The aluminium frame of a 230 V fan must be earthed. This part joins the installer's push-on earth connector to the frame.

- Datum: the axis of an M3 screw through the frame's flange. A toothed washer 0.4 mm thick lies between flange and part; an M3 nut, 5.5 mm across flats, clamps it.
- The connector is an insulated receptacle for a 2.8 x 0.5 mm tab with a detent hole, to DIN 46244. It pushes on at right angles to the screw.
- A terminal block faces the flange 4.7 mm away, so the receptacle needs room on both sides.
- It carries fault current until a 6 A fuse clears, and the push and pull of the connector.
- Inside a cabinet, -20 to +50 °C.
- 60,000 pieces a year.

DIN 46244 fixes the blade at 2.8 x 0.5 mm, so the whole tag is stamped from 0.5 mm strip. Brass C260 conducts well, bends without cracking and suits a push-on contact. At 60,000 a year a progressive die pierces, notches, cranks and cuts it off.

The eye is 7 mm across with a 3.2 mm hole for the M3 screw. The crank starts just outside the nut's corners and lifts the blade 1.7 mm at 55°. With the washer beneath, the blade lies 2.1 mm from the flange and 2.1 mm from the terminal block, so the insulated receptacle has equal room on both sides.

The blade ends 13 mm from the screw's axis, with about 7 mm of straight length. A 1.2 mm detent hole, 1.6 mm from the tip, latches the receptacle. The blade's full section is 1.4 mm², the smallest that the whole fault current crosses, so the fault-current test should watch it.

The model, in build123d:

```python
"""Earth tag. An eye and a cranked blade."""

import math
from build123d import *

EARTH_HOLE = 3.2
TAG_T, TAG_R, TAG_BEND_R, TAG_TIP = 0.5, 3.5, 0.5, 13
TAG_KNEE, TAG_LIFT, TAG_ANGLE = 4, 1.7, 55  # the blade lies flat, midway between flange and terminal block, so that an insulated receptacle has room
TAG_BLADE, DETENT_D, DETENT_AT = 2.8, 1.2, 1.6  # quick-connect tab 2.8 x 0.5, DIN 46244

run = TAG_LIFT / math.tan(math.radians(TAG_ANGLE))
with BuildPart() as tag:
    with BuildSketch(Plane.XZ):
        with BuildLine() as middle:
            FilletPolyline((-TAG_R, TAG_T / 2), (TAG_KNEE, TAG_T / 2), (TAG_KNEE + run, TAG_T / 2 + TAG_LIFT), (TAG_TIP, TAG_T / 2 + TAG_LIFT),
                           radius=TAG_BEND_R + TAG_T / 2)
        trace(middle.wire(), TAG_T)
    extrude(amount=TAG_R, both=True)
    with BuildSketch() as outline:
        Circle(TAG_R)
        Rectangle(TAG_TIP, TAG_BLADE, align=(Align.MIN, Align.CENTER))
        fillet(outline.vertices().group_by(Axis.X)[-1], 0.5)
        Circle(EARTH_HOLE / 2, mode=Mode.SUBTRACT)
        with Locations((TAG_TIP - DETENT_AT, 0)):
            Circle(DETENT_D / 2, mode=Mode.SUBTRACT)
    extrude(amount=TAG_LIFT + TAG_T, mode=Mode.INTERSECT)

result = tag.part
```
